A wall-mounted cabinet for 400 V switchgear, 800 mm wide and 300 mm deep, needs its underside closed. Measure across from its middle, forward from the wall and up from its underside.

- It is welded between side walls (inner faces 399 mm out) and a back sheet (front face at 1 mm). At the front the side walls turn inwards as lips, 275 to 276 mm forward; in the lowest 22 mm these lips end 380.2 mm out, where the floor's upright face meets them. The walls' bends have an inside radius of 1.5 mm.
- It forms the lower edge of the door opening: an upright face at 276 mm, then an edge at 294.8 mm, 22 mm up, which presses the door's gasket. The gasket is 6 mm thick on a face at 298.8 mm. The side edges that it meets are 377 mm out.
- Cable openings, both centred 121 mm forward: 410 × 190 mm, 135 mm right; 160 × 150 mm, 260 mm left.
- Cover plates are held by M5 threads about those centres: six at 0 and ±170 by ±104 mm; four at ±60 by ±84 mm.
- Mass: 1.5 kg at most. Indoors; 500 a year.

The floor is one piece of 1 mm DC01 sheet, laser cut, bent and powder coated with the welded body. It weighs about 1.2 kg: 148,000 mm² × 1 mm × 7.85 g/cm³. At 1.5 mm it would weigh 1.7 kg and miss the limit.

The front edge turns up 22 mm and then forward as a rim. These two bends stiffen the thin sheet where the door closes on it. The rim's edge leaves 298.8 − 294.8 = 4 mm for the 6 mm gasket, so it squeezes the foam by a third. The rim stops 0.3 mm short of the side rims, which leaves room to fit the floor before welding. Small relief slits free the lip's bend from the flat sheet at each end.

Ten 5 mm holes round the two openings take flush clinched studs. They are cut with the blank, so the studs need no drilling template, and the cover plates go on with nuts from inside.

The part in CadQuery (millimetres):

```python
"""Floor."""

import cadquery as cq

SIDES = (-1, 1)
WIDTH = 800
DEPTH = 300
BODY_T, BODY_DEPTH, BEND_R = 1, 276, 1.5
LIP, RIM_DEPTH = 22, 294.8  # lip round the opening, and the rim that squeezes the gasket by a third
RELIEF, CORNER_GAP = 0.7, 0.3
# x, depth, long, wide, studs
POWER_GLAND = (135, 121, 410, 190, [(x, y) for x in (-170, 0, 170) for y in (-104, 104)])
SIGNAL_GLAND = (-260, 121, 160, 150, [(x, y) for x in (-60, 60) for y in (-84, 84)])
STUD = 5

lip_x, wall_x = WIDTH / 2 - LIP + BEND_R + RELIEF, WIDTH / 2 - BODY_T
front, root = BODY_T - BODY_DEPTH, BODY_T - BODY_DEPTH + BEND_R + RELIEF
slit = lip_x + BEND_R
outer_r = BEND_R + BODY_T

# folded sheet: floor, front wall and rim
floor = (
    cq.Workplane("YZ")
    .moveTo(-RIM_DEPTH, LIP)
    .lineTo(-BODY_DEPTH - BEND_R, LIP)
    .tangentArcPoint((-BODY_DEPTH, LIP - BEND_R), relative=False)
    .lineTo(-BODY_DEPTH, outer_r)
    .tangentArcPoint((-BODY_DEPTH + outer_r, 0), relative=False)
    .lineTo(-BODY_T, 0)
    .lineTo(-BODY_T, BODY_T)
    .lineTo(front + BEND_R, BODY_T)
    .tangentArcPoint((front, BODY_T + BEND_R), relative=False)
    .lineTo(front, LIP + BODY_T - outer_r)
    .tangentArcPoint((front - outer_r, LIP + BODY_T), relative=False)
    .lineTo(-RIM_DEPTH, LIP + BODY_T)
    .close()
    .extrude(lip_x, both=True)
)

# flat sides of the floor, beyond the ends of the front wall
side = (
    cq.Workplane("XY")
    .polyline([
        (lip_x, -BODY_T), (wall_x, -BODY_T), (wall_x, front),
        (slit, front), (slit, root), (lip_x, root),
    ])
    .close()
    .extrude(BODY_T)
    .edges("|Z and >X")
    .fillet(2)
)
floor = floor.union(side).union(side.mirror("YZ"))

# the rim ends between the side rims
rim_gap = LIP + CORNER_GAP
floor = floor.cut(
    cq.Workplane("XY", origin=(0, -DEPTH / 2, LIP - BEND_R - RELIEF))
    .pushPoints([(s * (wall_x - rim_gap / 2), 0) for s in SIDES])
    .rect(rim_gap, DEPTH)
    .extrude(LIP)
)

for x, depth, long, wide, studs in (POWER_GLAND, SIGNAL_GLAND):
    plane = cq.Workplane("XY", origin=(x, -depth, 0))
    opening = plane.rect(long, wide).extrude(BODY_T).edges("|Z").fillet(6)
    stud_holes = plane.pushPoints(studs).circle(STUD / 2).extrude(BODY_T)
    floor = floor.cut(opening).cut(stud_holes)

result = floor
```
